Needed: the link between elbow and wrist of a robot arm, 100 a year. Datum: elbow axis; x toward the wrist axis at 338.5 mm; y along both axes.

- The elbow's output flange enters at y = -57, toward +y: 100 mm across, 12 mm long. Halfway along it has radial M4 threads every 45°, from 11.25° off x toward -z. Midway between them are 5 mm pin holes, except at 348.75°. A rubber band, 12 mm wide and 2.5 mm thick, covers screws and pins, flush at 120 mm across.
- Wrist drive, entering at y = -76 toward +y: 80 mm across to 29 mm deep, then 66 mm, ending at 112 mm. At 29 mm: twelve M3 on a 74 mm circle, from 15° off x, and on the same circle a 3 mm dowel, toward the elbow. Seal: 82 x 3 mm.
- Wires cross inside; plugs are reached from +y. Lids: 59 mm, seals 62 mm, three M3 on 47 mm.
- Hose bracket: two M4, 40 mm apart, centred at (145, 3) on z = 47, in a line 120° from x.
- Peaks: 200 N m at the elbow, 55 at the wrist.

The elbow end is a socket and the wrist end a housing, with a wire way between them. A356, sand-cast round one core, gives all three in one piece with 4 mm walls; only the ends and the bracket's pad are then machined.

The socket slips over the flange with a 7.5 mm wall, thick enough to countersink eight M4 screws. Seven pins carry the torque: 200 N m / (7 x 0.05 m) = 570 N each, or 15 MPa on the wall of a 5 mm hole. The empty eighth place gives a wrong position away: the screws still go in, but one pin meets solid flange.

The wrist barrel is 88 mm across. Inside it an 11 mm thick ring holds the drive. Between the ends the limb narrows to about 80 mm, where even 200 N m causes only 12 MPa.

Both barrels end at y = 50. The wrist's opening gives access to the plugs, the elbow's to the wires. The bracket's pad stands alone on thin wall, so it has its own risers when cast.

CAD program (build123d, mm):

```python
"""Forearm."""

import math
from dataclasses import dataclass
from build123d import *

FOREARM = 338.5
J3_Y = -57
J4_Y = -76
FOREARM_BACK = 50
WALL, GAP = 4, 1  # cast wall, and the running gap at each seam
CAP_SEAT = 4
LIP = 10
FOREARM_ROWS = [(0, -40, 41, 55), (55, -39, 43, 52), (110, -37, 43, 46), (170, -36, 43, 42), (230, -36, 43, 40), (285, -39, 43, 40), (338.5, -46, 42, 41)]
CLAMP_PITCH = 40
CLAMP_W = 14
FORE_GUIDE_TURN = 30
PAD_DEPTH = 17  # their cast pads run this far into the link


@dataclass(frozen=True)
class Cap:
    d: float
    ring: float  # the seal that shows round it
    pcd: float
    opening: float
    scallop: tuple  # circle and diameter of three bays between the screws, through which a finger reaches the board's plugs

    land = property(lambda cap: cap.pcd / 2 + 3)  # how far it lies on the seat


@dataclass(frozen=True)
class Size:
    """One size of joint. z = 0 is the seam; the output points to +z and the drive lies behind it."""
    name: str
    barrel: float
    band: float  # width of the band, and depth of the socket
    flange: float
    seal: tuple  # outside, width
    reducer: tuple  # outside, bolt circle, front, back
    output: tuple  # the reducer's output ring: outside, bore, bolt circle
    bolt: int
    casing: float
    stator: tuple  # outside, bore, stack
    bearing: tuple  # bore, outside, width, inner ring
    shaft_bore: float
    shaft_seal: tuple  # outside, width
    tube: tuple  # outside, bore
    tube_seal: float  # outside
    tube_bearing: tuple  # outside, inner ring
    brake: tuple  # outside, length, bolt circle
    post: tuple  # circle, length
    board: float
    ring: tuple  # of either encoder: outside, bore, circle of its read head
    bus_r: float  # where the bus plugs in, on the board's back
    plug_r: float  # where motor and brake plug in, on its motor side
    phase: float  # the motor's wires
    pin: tuple  # the socket's spring dowels: diameter, length

    flange_back = property(lambda s: -GAP - s.seal[1])
    rim_bore = property(lambda s: s.output[0] + 2)  # in the reducer's rigid rim, which centres it
    seat = property(lambda s: s.reducer[3] - s.bolt - 1)  # the link's ring, on which the casing lies
    ring_back = property(lambda s: s.seat - 3 * s.bolt - 2)
    wall_back = property(lambda s: s.reducer[3] - 3 - s.bearing[2])
    stack = property(lambda s: s.wall_back - 7)
    shield = property(lambda s: s.stack - s.stator[2] - 7)
    shield_back = property(lambda s: s.shield - s.bearing[2] - 4)
    shield_pcd = property(lambda s: (s.casing - 1 + s.stator[0]) / 2)
    brake_back = property(lambda s: s.shield_back - s.brake[1])
    board_z = property(lambda s: s.shield_back - s.post[1])
    shaft_front = property(lambda s: s.cam[0] - TUBE_SEAL_W - 0.5)
    shaft_end = property(lambda s: s.brake_back - 5)
    board_back = property(lambda s: s.board_z - BOARD_T)
    hub_back = property(lambda s: s.board_z + RING_GAP + RING_T)  # of the motor encoder's hub
    tube_end = property(lambda s: s.board_back - RING_GAP - RING_HUB + 1)
    wire_z = property(lambda s: s.board_back - WIRE_H)
    bearing_seat = property(lambda s: s.bearing[1] / 2 + 0.011)
    nose = property(lambda s: s.bearing[0] - 1)  # both ends of the rotor shaft
    flat = property(lambda s: s.nose / 2 - 0.6)
    cam = property(lambda s: (s.flange_back - 3, s.flange_back - 3 - s.band))  # the wave generator's faces
    socket = property(lambda s: s.barrel - 2 * BAND_T)
    floor = property(lambda s: s.band / 2 + 1)  # of the output flange
    tube_nose = property(lambda s: s.tube[0] - 1)  # its thread, DIN 13-3, passes the seal's lip with 0.3 to spare all round
    tube_tip = property(lambda s: s.floor + TUBE_NUT_H + TUBE_TRAVEL + TUBE_PITCH)
    tube_thread = property(lambda s: (s.floor - 4, s.floor))  # through the output flange, after a plain pilot
    tube_run_out = property(lambda s: s.tube_thread[0] - TUBE_TRAVEL)


BAND_T = 2.5
BOARD_T = 1.6
LARGE = Size("Large", barrel=120, band=12, flange=100, seal=(112, 4), reducer=(110, 102, -10, -32), output=(86, 64, 77), bolt=4, casing=92, stator=(80, 48, 20),
             bearing=(25, 37, 7, 28.8), shaft_bore=19.5, shaft_seal=(32, 4), tube=(17, 14), tube_seal=25, tube_bearing=(23, 18.8), brake=(70, 15, 62), post=(79, 28),
             board=88, ring=(34.5, 20, 27), bus_r=23, plug_r=39.5, phase=2, pin=(5, 14))
SMALL = Size("Small", barrel=88, band=10, flange=75, seal=(82, 3), reducer=(80, 74, -8, -25), output=(60, 44, 54), bolt=3, casing=66, stator=(54, 32, 16),
             bearing=(17, 26, 5, 19.9), shaft_bore=12.8, shaft_seal=(23, 3), tube=(12, 9), tube_seal=18, tube_bearing=(18, 13.8), brake=(47, 13, 40), post=(56, 26),
             board=65, ring=(30, 15, 22.5), bus_r=20.5, plug_r=28, phase=1.5, pin=(3, 8))
NARROW_CAP = Cap(59, 62, 47, 40, (22, 30))
REDUCER_BOLTS = 12
FLANGE_BOLTS = 16
SOCKET_SCREWS = 8
POST_ANGLES = (90, 210, 330)
WIRE_H = 9.8
RING_T, RING_GAP, RING_HUB = 1.6, 1.4, 3.5
TUBE_SEAL_W = 3
TUBE_PITCH = 0.5
TUBE_TRAVEL, TUBE_NUT_H = 1, 3  # the thread sets the output ring's gap so far each way; the pieces between ring and read head stray 0.86 at most
PITCH = {2.5: 0.45, 3: 0.5, 4: 0.7, 5: 0.8, 6: 1, 8: 1.25, 12: 1.75}
CLEAR = {2.5: 2.9, 3: 3.4, 4: 4.5, 5: 5.5, 6: 6.6, 8: 9, 12: 13}
UP, DOWN = (Align.CENTER, Align.CENTER, Align.MIN), (Align.CENTER, Align.CENTER, Align.MAX)
CUT = Mode.SUBTRACT
FLIP = Rot(180, 0, 0)
TO_X = Rot(0, 90, 0)
TO_Y = Rot(-90, 0, 0)
FROM_Y = Rot(90, 0, 0)


def around(pcd, angles, z=0):
    return [Rot(0, 0, a) * Pos(pcd / 2, 0, z) for a in angles]


def spaced(count, first=0):
    return [first + k * 360 / count for k in range(count)]


def half_section(points):
    """A turned outline through (r, z); a third number rounds that corner, or chamfers it if negative."""
    with BuildSketch(Plane.XZ) as section:
        Polygon(*[p[:2] for p in points], align=None)
        for r, z, size in (p for p in points if len(p) > 2):
            corner = section.vertices().sort_by_distance((r, z, 0))[0]
            fillet(corner, size) if size > 0 else chamfer(corner, -size)
    return section.sketch


def turned(points):
    with BuildPart() as part:
        revolve(half_section(points), Axis.Z)
    return part.part


def bore(d, depth):
    Cylinder(d / 2, depth, align=DOWN, mode=CUT)


def tapped(d, depth):
    """A blind thread, drilled two pitches deeper."""
    bore(d, depth)
    bore(d - PITCH[d], depth + 2 * PITCH[d])


def countersunk(d, depth):
    """For an ISO 10642 head, whose top lies at the location."""
    add(turned([(0, 1), (1.12 * d + 1, 1), (CLEAR[d] / 2, CLEAR[d] / 2 - 1.12 * d), (CLEAR[d] / 2, -depth), (0, -depth)]), mode=CUT)


def point(frame, x=0, y=0, z=0):
    return [round(v, 4) for v in (frame * Pos(x, y, z)).position]


@dataclass(frozen=True)
class Link:
    """A casting that lies in its XY plane: barrels along Y, joined by a loft along X."""
    rows: list
    drives: list  # size, frame, length behind the seam, cap
    socket: tuple  # size, frame, and if it has a barrel of its own its length and cap
    pad: Location  # for a conduit clamp
    blend: float = 0  # between loft and barrels


FORE_LINK = Link(FOREARM_ROWS, [(SMALL, Pos(FOREARM, J4_Y, 0) * FROM_Y, FOREARM_BACK - J4_Y, NARROW_CAP)],
                 (LARGE, Pos(0, J3_Y, 0) * TO_Y, FOREARM_BACK - J3_Y, NARROW_CAP), Pos(145, 3, 47) * Rot(0, 0, 90 + FORE_GUIDE_TURN), 12)


def cap_places(link):
    """The middle of each barrel's closed end, z pointing out, with its cap."""
    ends = [(frame * Pos(0, 0, -length) * FLIP, cap) for size, frame, length, cap in link.drives]
    if link.socket and len(link.socket) > 2:
        ends.append((link.socket[1] * Pos(0, 0, link.socket[2]), link.socket[3]))
    return ends


CLAMP_SCREWS = [Pos(x, 0, 0) for x in (-CLAMP_PITCH / 2, CLAMP_PITCH / 2)]


def cap_screws(cap, z):
    return around(cap.pcd, spaced(3, 90), z)


def reducer_screws(s, z):
    return around(s.reducer[1], spaced(REDUCER_BOLTS, 180 / REDUCER_BOLTS), z)


def radial_screws(s, d):
    return [p * TO_X for p in around(d, spaced(SOCKET_SCREWS, 180 / FLANGE_BOLTS), s.band / 2)]


def radial_pins(s, d):
    """Between the screws; one place stays empty, so that all the pins go in in one position only. They carry the torque and the tilting moment; the screws keep the link on."""
    return [p * TO_X for p in around(d, spaced(SOCKET_SCREWS, 3 * 180 / FLANGE_BOLTS)[:-1], s.band / 2)]


def scallops(cap):
    return around(cap.scallop[0], [-a for a in POST_ANGLES])


def dowel_place(s, z):
    return around(s.reducer[1], [180], z)


def limb(rows, wall=0, clear=()):
    """A loft through elliptic sections; with a wall, the room inside it. clear: (x0, x1, y0, y1), the limits of that room near a barrel."""
    with BuildPart() as part:
        for x, y0, y1, half in rows:
            y0, y1, half = y0 + wall, y1 - wall, half - wall
            for x0, x1, low, high in clear:
                if x0 <= x <= x1:
                    y0, y1, half = max(y0, low), min(y1, high), half * math.sqrt((min(y1, high) - max(y0, low)) / (y1 - y0))
            with BuildSketch(Plane.YZ.offset(x)):
                with Locations(((y0 + y1) / 2, 0)):
                    add(Face(Wire(Edge.make_circle(1).transform_geometry(Matrix([[(y1 - y0) / 2, 0, 0, 0], [0, half, 0, 0], [0, 0, 1, 0], [0, 0, 0, 1]])))))
        loft()
    return part.part


def barrel_end(s, cap, end, sign):
    """Outside and inside of a barrel's closed end, which lies at z = end and faces sign."""
    edge = (s.barrel - cap.ring) / 2 - 0.5
    return [(s.barrel / 2, end, edge), (0, end)], [(s.barrel / 2 - WALL, end - sign * LIP, edge - LIP + WALL + 2), (0, end - sign * LIP)]


def clear_of_rings(link):
    limits = []
    for s, frame, length, cap in link.drives:
        x, ring, lip = frame.position.X, point(frame, 0, 0, s.ring_back - 1)[1], point(frame, 0, 0, LIP + 1 - length)[1]
        limits.append((x - s.barrel / 2, x + s.barrel / 2, min(ring, lip), max(ring, lip)))
    return limits


def skin(link):
    """The link's outside as one solid."""
    with BuildPart() as part:
        add(limb(link.rows))
        for s, frame, length, cap in link.drives:
            with Locations(frame):
                add(turned([(0, -GAP), (s.barrel / 2, -GAP), *barrel_end(s, cap, -length, -1)[0]]))
        if link.socket:
            s, frame, *barrel = link.socket
            back = barrel_end(s, barrel[1], barrel[0], 1)[0] if barrel else [(s.socket / 2, s.band + 1), (0, s.band + 1)]
            with Locations(frame):
                add(turned([(0, 0), (s.socket / 2, 0), *([(s.socket / 2, s.band), (s.barrel / 2, s.band)] if barrel else []), *back]))
        if link.blend:
            of = lambda *kinds: [edge for face in part.faces() if face.geom_type in kinds for edge in face.edges()]
            barrels = of(GeomType.CYLINDER, GeomType.TORUS)
            fillet([edge for edge in of(GeomType.BSPLINE) if any(edge.is_same(other) for other in barrels) and edge.bounding_box().size.X > 1], link.blend)
        if link.pad:
            with BuildSketch(Plane(link.pad)):
                SlotOverall(CLAMP_PITCH + CLAMP_W, CLAMP_W)
            extrude(amount=-PAD_DEPTH, taper=-4)
    return part.part


def room(link, stock=0):
    """What the sand core leaves hollow; stock is left on the bores for machining."""
    with BuildPart() as part:
        own_barrel = link.socket and len(link.socket) > 2
        rows = link.rows
        if link.socket and not own_barrel:  # a branch narrows to the socket's shoulder
            throat = link.socket[0].flange / 2 - WALL
            rows = [*rows[:-1], (rows[-1][0] - 3, -throat - WALL, throat + WALL, throat + WALL)]
        add(limb(rows, WALL, clear_of_rings(link) + ([(0, 60, -1000, FOREARM_BACK - LIP - 1)] if own_barrel else [])))
        for s, frame, length, cap in link.drives:
            wide, ring = s.reducer[0] / 2 + 0.3 - stock, s.casing / 2 - stock
            with Locations(frame):
                add(turned([(0, 0), (wide, 0), (wide, s.seat + stock), (ring, s.seat + stock), (ring, s.ring_back), (s.barrel / 2 - WALL, s.ring_back, 2),
                            *barrel_end(s, cap, -length, -1)[1]]))
                with Locations((0, 0, 1 - length + LIP)):
                    Cylinder(cap.opening / 2, LIP + 2, align=DOWN)
        if link.socket:
            s, frame, *barrel = link.socket
            throat = s.flange / 2 - WALL
            back = [(throat, s.band + WALL), (s.barrel / 2 - WALL, s.band + WALL, 2), *barrel_end(s, barrel[1], barrel[0], 1)[1]] if barrel else [(throat - 1, s.band + 6), (0, s.band + 6)]
            with Locations(frame):
                add(turned([(0, -1), (throat - (0 if barrel else 1), -1), *back]))
                if barrel:
                    with Locations((0, 0, barrel[0] - LIP - 1)):
                        Cylinder(barrel[1].opening / 2, LIP + 2, align=UP)
    return part.part


def socket_holes(s):
    with Locations(*radial_screws(s, s.socket - 0.6)):
        countersunk(s.bolt, (s.socket - s.flange) / 2 + 1)
    with Locations(*radial_pins(s, s.socket)):
        bore(s.pin[0], (s.socket - s.flange) / 2 + 1)


link = FORE_LINK

with BuildPart() as part:
    add(skin(link))
    add(room(link), mode=CUT)
    for s, frame, length, cap in link.drives:
        with Locations(frame):
            add(turned([(0, 0), (s.seal[0] / 2 + 0.5 + GAP, 0), (s.seal[0] / 2, -GAP - 0.5), (s.seal[0] / 2, s.flange_back), (0, s.flange_back)]), mode=CUT)
            with Locations(*reducer_screws(s, s.seat)):
                bore(s.bolt, s.seat - s.ring_back + 0.5)
            with Locations(*dowel_place(s, s.seat)):
                bore(2.98, 5)
    for place, cap in cap_places(link):
        with Locations(place):
            bore(cap.ring, CAP_SEAT)
            with Locations(*scallops(cap)):
                bore(cap.scallop[1], LIP + 0.5)
            with Locations(*cap_screws(cap, -CAP_SEAT)):
                bore(3, LIP - CAP_SEAT + 1)
    if link.socket:
        s, frame = link.socket[:2]
        with Locations(frame):
            add(turned([(0, -1), (s.flange / 2 + 1.5, -1), (s.flange / 2, 0.5), (s.flange / 2, s.band), (0, s.band)]), mode=CUT)
            socket_holes(s)
    if link.pad:
        with Locations(link.pad), Locations(*CLAMP_SCREWS):
            tapped(4, 6)

result = part.part
```
